- Holds one ball bearing at each end of a cam shaft, in two 5 mm steel plates.
- Datum: the plate's inner face; distances run outward.
- Plate: a 47 mm hole, weldable steel.
- Bearing: 6004, 42 mm outside, 12 mm wide. Its inner ring rests on a shaft shoulder level with the datum. The shaft needs 0.25 mm of float at each end.
- The 20 mm shaft runs on outward through the housing.
- On one side a lever's hub, with a flange 42 mm across, turns against the housing's outer face. That face may lie at most 14.5 mm out.
- Load: up to 2.6 kN radially, from a spring that pulls on the overhung shaft end.
- Dry indoor air, 4,000 a year.

A 5 mm plate is too thin to seat a 12 mm bearing, so a ring is welded into it. A 46.95 mm spigot centres the ring in the plate's hole, and a 52 mm shoulder stops it on the outer face. S235 tube suits both the weld and the lathe.

The bearing's seat is 42.025 mm wide and 12.25 mm deep, which gives the 0.25 mm of float. It's bored to size after welding, because the spigot's wall there is only 2.5 mm and the heat pulls it out of round.

A lip 1.75 mm thick closes the outer end. Its 36 mm bore leaves a 3 mm shoulder for the outer ring, and a 3 mm wide track for the lever hub's flange. The total length is 14 mm, inside the 14.5 allowed.

The part in OpenSCAD (millimetres):

```openscad
// Bearing housing.

$fn = 96;

eps = 0.01;

run = 0.05;
bearing_float = 0.25;
bearing_d = 42;
bearing_w = 12;
seat_d = bearing_d + 0.025;
plate_t = 5;
housing_d = 52;
housing_spigot = 47;
housing_l = 14;
bore = 36;
lead = 0.5;

// Half the section of the housing, with chamfered ends: (radius, height).
module section() {
    spigot_r = (housing_spigot - run) / 2;
    housing_r = housing_d / 2;

    polygon([
        [bore / 2, 0],
        [spigot_r - lead, 0],
        [spigot_r, lead],
        [spigot_r, plate_t],
        [housing_r, plate_t],
        [housing_r, housing_l - lead],
        [housing_r - lead, housing_l],
        [bore / 2, housing_l]
    ]);
}

module housing() {
    difference() {
        rotate_extrude() section();

        // Bearing seat, open at the spigot end
        translate([0, 0, -eps])
            cylinder(d = seat_d, h = bearing_w + bearing_float + eps);
    }
}

housing();
```
